Each valve of a chrome basin faucet is worked by hand, often a wet one. Design the handle. Depths are below the top of the valve's stem, shut.

- Stem: 18 involute splines, module 0.5, 25° pressure angle, 9.8 mm across and 6 mm long; its top is tapped M4 for an 8 mm long pan head screw.
- Bonnet to be hidden: 15 mm across from 9.3 mm down; a hexagon, 25.4 mm over corners, from 14.8 to 21.8 mm down.
- The body's flat pad lies 28.5 mm down. The stem rises 3 mm in its one turn, and sinks up to 2 mm as a washer wears.
- A 23.9 mm button covers the screw. Its four legs, 4 mm wide, catch under an edge 7.5 mm below its face; their barbs are widest at 8 mm.
- Keep within 35 mm of the axis, because of wall and spout.
- Shutting takes up to 1.7 N m; abuse reaches 5.1 N m.
- The user must see and feel which way it points.
- Quantity: 120,000 a year.

A plain 40 mm knob would need 85 N at its rim for 1.7 N m. One wing reaching 30.8 mm cuts that to 55 N and shows the direction, and eight flutes give wet fingers a hold.

At 120,000 a year I die cast it in zinc, then buff and chrome it. The inside is hollow and drafted, with room for the bonnet's hexagon. The skirt ends 2.5 mm above the pad. The stem may sink 2 mm, and a gap of just that would leave nothing for tolerances: a rim cast slightly low would rest on the pad before a worn washer shuts. The hub ends 2.5 mm above the bonnet, so both keep 0.5 mm in hand. Fully open, the rim still reaches 1.2 mm below the hexagon and hides it.

The splined socket is cored in a 13.5 mm hub and is 6.8 mm long. At 5.1 N m the splines bear about 16 MPa. The stem's top meets a floor 2 mm thick, so the screw gets 6 mm of thread. Above the floor, a 5.5 mm deep recess takes the button, and four windows let its legs snap underneath.

CAD program (FreeCAD, mm):

```python
"""Knob. Z counts up from KNOB_Z, and the rim is at SKIRT_Z; the top of the stem, shut, is at SOCKET_TOP, 26.5 mm.

LAND_Z, STEM_Z and KNOB_Z are heights above the lower rim of the faucet's body.
"""

import FreeCAD as App
import Part
from FreeCAD import Vector
from math import acos, cos, degrees, pi, radians, sin, sqrt, tan

LAND_Z = 9
SEAT_LIP = 3.4
WASHER_T = 3
WASHER_SQUEEZE = 0.4
STEM_Z = LAND_Z + SEAT_LIP + WASHER_T - WASHER_SQUEEZE
STEM_L = 36.5
TEETH, MODULE, SHIFT, SPLINE_ANGLE = 18, 0.5, -0.2, 25
SPLINE_D = MODULE * (TEETH + 2 * SHIFT + 2)
KNOB_Z, KNOB_H, KNOB_R, KNOB_BAND = 25, 34, 20, 2.6
RIDGE_R, RIDGE_Z, RIDGE_EDGE_R, DOME_R = 17.7, 31.5, 0.6, 14
FLUTES, FLUTE_R, FLUTE_END_R, FLUTE_ROOT, FLUTE_Z, FLUTE_LEAN = 8, 12, 5, 17.5, 7.5, 6.2
WING_R, WING_TOP_R, WING_Z, WING_ROOT_T, WING_TIP_T, WING_BLEND = 30.8, 28, 28.5, 6, 3.8, 1.5
RECESS_D = 24.6
RECESS_H, RECESS_DRAFT, WINDOW_R, WINDOW_W = 5.5, 2, 10.2, 5
SOCKET_TOP = STEM_Z + STEM_L - KNOB_Z
SOCKET_L, SOCKET_BORE, SOCKET_D, SOCKET_PLAY, SOCKET_DRAFT = 6.8, 8.3, 10.1, 0.06, 0.09
KNOB_ROOM = [(18.2, 0), (18, 2), (16.1, 6.5), (14, SOCKET_TOP)]  # radius, z
HUB_D, SCREW_HOLE = 13.5, 4.5
SKIRT_Z = 0.5  # 2.5 mm above the body's pad; the knob sinks up to 2 mm as the washer wears
LEGS = 4

ORIGIN, Z_AXIS = Vector(0, 0, 0), Vector(0, 0, 1)


def middle(edge):
    """The point halfway along an edge."""
    return edge.valueAt(edge.getParameterByLength(edge.Length / 2))


def creases(part):
    """The edges at which two faces meet at an angle."""

    def folded(edge):
        point = middle(edge)
        faces = part.ancestorsOfType(edge, Part.Face)
        normals = [face.normalAt(*face.Surface.parameter(point)) for face in faces]
        return degrees(normals[0].getAngle(normals[-1])) > 25

    return [edge for edge in part.Edges if folded(edge)]


def turned(points, angle):
    """The points, turned about the origin by an angle in degrees."""
    c, s = cos(radians(angle)), sin(radians(angle))
    return [(x * c - y * s, x * s + y * c) for x, y in points]


def arched_face(points, radius):
    """A face in the XZ plane, closed from the last point to the first by an arc that bulges upwards."""
    points = [Vector(x, 0, z) for x, z in points]
    start, end = points[-1], points[0]
    chord = end - start
    sagitta = radius - sqrt(radius**2 - (chord.Length / 2) ** 2)
    crown = (start + end) * 0.5 + Vector(chord.z, 0, -chord.x).normalize() * sagitta
    arc = Part.Arc(start, crown, end).toShape()
    return Part.Face(Part.Wire([*Part.makePolygon(points).Edges, arc]))


def spline_section(z, root, tip, play=0):
    """The involute serrations between stem and knob."""
    angle = radians(SPLINE_ANGLE)
    base = MODULE * TEETH / 2 * cos(angle)
    roll = lambda r: acos(min(base / r, 1))
    half = lambda r: r * ((pi / 2 + 2 * SHIFT * tan(angle)) / TEETH + tan(angle) - angle - tan(roll(r)) + roll(r)) + play
    # the flank starts where its lower line leaves the root circle
    slope = (half(base + 0.2) - half(root - 0.2)) / (base + 0.2 - (root - 0.2))
    rise = half(root - 0.2) - slope * (root - 0.2)
    foot = (sqrt(root**2 * (1 + slope**2) - rise**2) - slope * rise) / (1 + slope**2)
    flank = [(foot, rise + slope * foot), (base + 0.2, half(base + 0.2)), (tip, half(SPLINE_D / 2))]
    tooth = [(r, -w) for r, w in flank] + flank[::-1]
    pitch = 360 / TEETH
    edges = []
    for i in range(TEETH):
        points = [Vector(x, y, z) for x, y in turned(tooth, i * pitch)]
        edges += Part.makePolygon(points).Edges
        valley = Vector(*turned([(root, 0)], (i + 0.5) * pitch)[0], z)
        following = Vector(*turned(tooth, (i + 1) % TEETH * pitch)[0], z)
        edges.append(Part.Arc(points[-1], valley, following).toShape())
    return Part.Wire(edges)


def knob_wing():
    root = FLUTE_ROOT - 3
    side = arched_face(
        [(root, KNOB_H - 1.3), (root, KNOB_BAND), (WING_R, KNOB_BAND), (WING_TOP_R, WING_Z)], 40
    )
    side = side.translated(Vector(0, -WING_ROOT_T, 0)).extrude(Vector(0, 2 * WING_ROOT_T, 0))

    slope = (WING_ROOT_T - WING_TIP_T) / 2 / (WING_R + 1 - root)

    def outline(z, inset):
        half = lambda x: WING_ROOT_T / 2 - slope * (x - root) - inset * sqrt(1 + slope**2)
        a, b = root + inset, WING_R + 1 - inset
        return [Vector(a, -half(a), z), Vector(b, -half(b), z), Vector(b, half(b), z), Vector(a, half(a), z)]

    low = outline(KNOB_BAND, 0)
    high = outline(KNOB_BAND + KNOB_H, KNOB_H * tan(radians(1.3)))
    sides = [[low[i - 1], low[i], high[i], high[i - 1]] for i in range(4)]
    faces = [Part.Face(Part.makePolygon(points + points[:1])) for points in [low, high, *sides]]
    wing = Part.makeSolid(Part.makeShell(faces)).common(side)
    edges = [e for e in wing.Edges if e.CenterOfMass.x > root + 3 and e.CenterOfMass.z > KNOB_BAND + 1]
    return wing.makeFillet(1, edges)


def knob_flute():
    flute = Part.makeCylinder(FLUTE_R, KNOB_H + FLUTE_END_R, Vector(FLUTE_R, 0, -FLUTE_END_R))
    end = min(flute.Edges, key=lambda e: e.CenterOfMass.z)
    flute = flute.makeFillet(FLUTE_END_R, [end])
    return flute.rotated(ORIGIN, Vector(0, 1, 0), -FLUTE_LEAN).translated(Vector(FLUTE_ROOT, 0, FLUTE_Z))


def knob_recess():
    """The button's room, with a window in its floor for each leg."""
    depth = KNOB_H - SOCKET_TOP
    floor_t = depth - RECESS_H
    edge, w = RECESS_D / 2 + 1, WINDOW_W / 2
    spread = floor_t * tan(radians(RECESS_DRAFT))

    # a window widens upwards on three sides, with a quarter of a cone in each corner
    across = [(-w, 0), (w, 0), (w + spread, floor_t), (-w - spread, floor_t), (-w, 0)]
    inner = [(WINDOW_R, 0), (WINDOW_R, floor_t), (WINDOW_R - spread, floor_t), (WINDOW_R, 0)]
    window = [
        Part.Face(Part.makePolygon([Vector(WINDOW_R, y, z) for y, z in across])).extrude(Vector(edge, 0, 0)),
        Part.Face(Part.makePolygon([Vector(x, -w, z) for x, z in inner])).extrude(Vector(0, WINDOW_W, 0)),
    ]
    for y, start in ((w, 90), (-w, 180)):
        corner = Vector(WINDOW_R, y, 0)
        window.append(Part.makeCone(0, spread, floor_t, corner, Z_AXIS, 90).rotated(corner, Z_AXIS, start))
    windows = [piece.rotated(ORIGIN, Z_AXIS, i * 360 / LEGS) for i in range(LEGS) for piece in window]
    floor = Part.makeBox(2 * edge, 2 * edge, floor_t, Vector(-edge, -edge, 0)).cut(windows)

    cone = Part.makeCone(RECESS_D / 2 - depth * tan(radians(RECESS_DRAFT)), RECESS_D / 2, depth)
    recess = cone.cut(floor)
    rims = [
        e for e in recess.Edges
        if abs(e.CenterOfMass.z - floor_t) < 0.01 and isinstance(e.Curve, Part.Circle)
    ]
    recess = recess.makeFillet(0.4, rims)
    recess = recess.fuse(Part.makeCylinder(SCREW_HOLE / 2, floor_t + 1))
    return recess.rotated(ORIGIN, Z_AXIS, 180 / LEGS)


knob = arched_face(
    [
        (RECESS_D / 2, KNOB_H),
        (0, KNOB_H),
        (0, SKIRT_Z),
        (KNOB_R - 0.15, SKIRT_Z),
        (KNOB_R, KNOB_BAND),
        (RIDGE_R, RIDGE_Z),
    ],
    DOME_R,
).revolve(ORIGIN, Z_AXIS, 360)
flute = knob_flute()
for i in range(FLUTES):
    knob = knob.cut(flute.rotated(ORIGIN, Z_AXIS, (i + 0.5) * 360 / FLUTES))
edges = [e for e in creases(knob) if KNOB_BAND + 0.1 <= middle(e).z <= KNOB_H - 0.1]
knob = knob.makeFillet(RIDGE_EDGE_R, edges)

knob = knob.fuse(knob_wing())
edges = [
    e for e in creases(knob)
    if FLUTE_ROOT - 2 <= middle(e).x <= KNOB_R and KNOB_BAND + 0.1 <= middle(e).z <= KNOB_H
]
knob = knob.makeFillet(WING_BLEND, edges)

hub, hub_z = HUB_D / 2, SOCKET_TOP - SOCKET_L
outline = [(0, 0), *KNOB_ROOM, (hub + 0.3, SOCKET_TOP), (hub, hub_z), (0, hub_z), (0, 0)]
room = Part.Face(Part.makePolygon([Vector(x, 0, z) for x, z in outline])).revolve(ORIGIN, Z_AXIS, 360)
room = room.makeFillet(1, [e for e in room.Edges if abs(e.CenterOfMass.z - SOCKET_TOP) < 0.01])
knob = knob.cut(room)

sections = [
    spline_section(z, SOCKET_BORE / 2 + draft, SOCKET_D / 2 + draft, SOCKET_PLAY + draft)
    for z, draft in ((hub_z, SOCKET_DRAFT), (SOCKET_TOP, 0))
]
knob = knob.cut(Part.makeLoft(sections, True, True))
knob = knob.cut(knob_recess().translated(Vector(0, 0, SOCKET_TOP)))

result = knob
Part.show(result)
```
